Which circuit a rotary switch closes is decided by four cams on one shaft, one to a chamber. Each works up to two opposite followers. Datum: shaft axis and chamber mid-plane.

- Shaft: 5 mm square steel, kept insulated, turning in 45° steps. Front to rear, the cams sit at 45, 90, 135 and 0°.
- Follower noses: 1.2 mm radius, 9 mm from the axis when open. Contacts touch 2 mm further in; allow 0.6 mm more for wear.
- Midway between steps, both neighbouring contacts stay open.
- Each follower presses with up to 5 N. A spare 0.2 N m must part stuck contacts.
- Chamber: 8.2 mm long, 9.3 mm radius, with a 9.5 mm bearing hole at each end, in which the cam has 1.65 mm before it meets the next part on the shaft.
- A pull of 50 N on the knob presses one cam against its chamber's end.
- Greased, 40 °C, beside 380 V contacts.
- 400,000 a year.

A notch in a 9 mm radius rim does the switching. Its floor lies at 9 - 2 - 0.6 = 6.4 mm, and its rounded flanks end 43° from the centre, short of the next step. At 20.5° the flank is already 1.3 mm up. Less the 0.6 mm, that is a 0.7 mm gap, so midway both contacts are open.

The flank first rises 1.3 mm in 15.5°, or 4.8 mm per radian. The spare torque gives 0.2 N m / 4.8 mm = 42 N on stuck contacts, before friction.

I injection mould it in PA6 V0, which insulates the shaft. The mould parts at the disc's face, so no seam crosses the undrafted track.

A square bore would fit only every 90°. Two squares 45° apart let one cam serve all four places.

The 10.8 mm shoulder takes the knob's pull round the bearing hole: 50 N / 21 mm² = 2.4 MPa.

The part in FreeCAD (millimetres):

```python
"""Cam."""

import math

import FreeCAD as App
import Part
from FreeCAD import Vector

DRAFT = 0.7
RUN = 0.3
SLIP = 0.1
SNUG = 0.05
POSITIONS = 8
STEP = 360 / POSITIONS
SHAFT_W = 5
JOURNAL_D, JOURNAL_L, SHOULDER_D = 9.2, 1.5, 10.8
SOCKET_W = SHAFT_W + SNUG
DECK_PITCH = 11.5
FLOOR = 3.3
ROOM = DECK_PITCH - FLOOR
GAP = 2
CAM_R, CAM_T, CAM_SHOULDER, CAM_RIM, OVERTRAVEL = 9, 6, 3, 1.4, 0.6
CAM_DWELL, CAM_FLANK = 5, 36  # degrees from the notch's middle to the ends of its floor and of its flanks

ORIGIN, X, Z = Vector(0, 0, 0), Vector(1, 0, 0), Vector(0, 0, 1)


def polar(r, angle):
    return Vector(r * math.cos(math.radians(angle)), r * math.sin(math.radians(angle)), 0)


def arc(a, b, c):
    return Part.Arc(a, b, c).toShape()


def centred_cylinder(radius, height):
    return Part.makeCylinder(radius, height, Vector(0, 0, -height / 2))


def square_socket(mouth):
    """A drafted seat for the shaft, which it fits at the bottom."""
    depth = abs(mouth)
    a = SOCKET_W / 2
    b = a + depth * math.tan(math.radians(DRAFT))
    socket = Part.makeWedge(-a, 0, -a, -b, -b, a, depth, a, b, b)
    return socket.rotated(ORIGIN, X, 90 if mouth > 0 else -90)


def make_track(floor):
    """The cam's outline, with rounded shoulders beside the notch."""
    start = polar(floor, 90 - CAM_DWELL)
    middle = polar((floor + CAM_R) / 2, 90 - (CAM_DWELL + CAM_FLANK) / 2)
    flank = Part.Circle(start, middle, polar(CAM_R, 90 - CAM_FLANK))

    # The shoulder's arc touches the flank and the rim from inside
    to_rim, to_flank = CAM_R - CAM_SHOULDER, flank.Radius - CAM_SHOULDER
    distance = flank.Center.Length
    along = (to_rim ** 2 - to_flank ** 2 + distance ** 2) / (2 * distance)
    across = math.sqrt(to_rim ** 2 - along ** 2)
    u = flank.Center * (1 / distance)
    centre = u * along + Vector(-u.y, u.x, 0) * across
    on_flank = flank.Center + (centre - flank.Center) * (flank.Radius / to_flank)
    on_rim = centre * (CAM_R / to_rim)
    outward = (on_flank + on_rim) * 0.5 - centre
    crest = centre + outward * (CAM_SHOULDER / outward.Length)

    def opposite(p):
        return Vector(-p.x, p.y, 0)

    # Clockwise from the left end of the notch's floor
    return Part.Face(Part.Wire([
        arc(opposite(start), Vector(0, floor, 0), start),
        arc(start, middle, on_flank),
        arc(on_flank, crest, on_rim),
        arc(on_rim, Vector(0, -CAM_R, 0), opposite(on_rim)),
        arc(opposite(on_rim), opposite(crest), opposite(on_flank)),
        arc(opposite(on_flank), opposite(middle), opposite(start)),
    ]))


def make_coring():
    """A drafted arc slot with round ends, open at the cam's underside."""
    inner, outer = SHOULDER_D / 2 + SLIP, CAM_R - CAM_RIM
    height = CAM_T - CAM_RIM
    lean = height * math.tan(math.radians(DRAFT))
    bottom, top = -CAM_T / 2, -CAM_T / 2 + height
    section = Part.Face(Part.makePolygon([
        Vector(inner, 0, bottom),
        Vector(outer, 0, bottom),
        Vector(outer - lean, 0, top),
        Vector(inner + lean, 0, top),
        Vector(inner, 0, bottom),
    ]))
    slot = section.revolve(ORIGIN, Z, 360 - 2 * CAM_FLANK).rotated(ORIGIN, Z, 90 + CAM_FLANK)
    radius = (outer - inner) / 2
    ends = []
    for angle, turn in ((90 + CAM_FLANK, CAM_FLANK - 90), (90 - CAM_FLANK, 90 - CAM_FLANK)):
        end = Part.makeCone(radius, radius - lean, height, ORIGIN, Z, 180)
        end = end.rotated(ORIGIN, Z, turn)
        ends.append(end.translated(polar((inner + outer) / 2, angle) + Vector(0, 0, bottom)))
    return slot.multiFuse(ends).removeSplitter()


floor, length = CAM_R - GAP - OVERTRAVEL, ROOM + 2 * JOURNAL_L - SLIP

cam = make_track(floor).translated(Vector(0, 0, -CAM_T / 2)).extrude(Vector(0, 0, CAM_T))
cam = cam.cut(make_coring())
cam = cam.fuse(centred_cylinder(SHOULDER_D / 2, ROOM - RUN)).removeSplitter()
cam = cam.fuse(centred_cylinder(JOURNAL_D / 2, length)).removeSplitter()
for side in (1, -1):
    for turn in (0, STEP):
        cam = cam.cut(square_socket(side * length / 2).rotated(ORIGIN, Z, turn))

result = cam.removeSplitter()
Part.show(result)
```
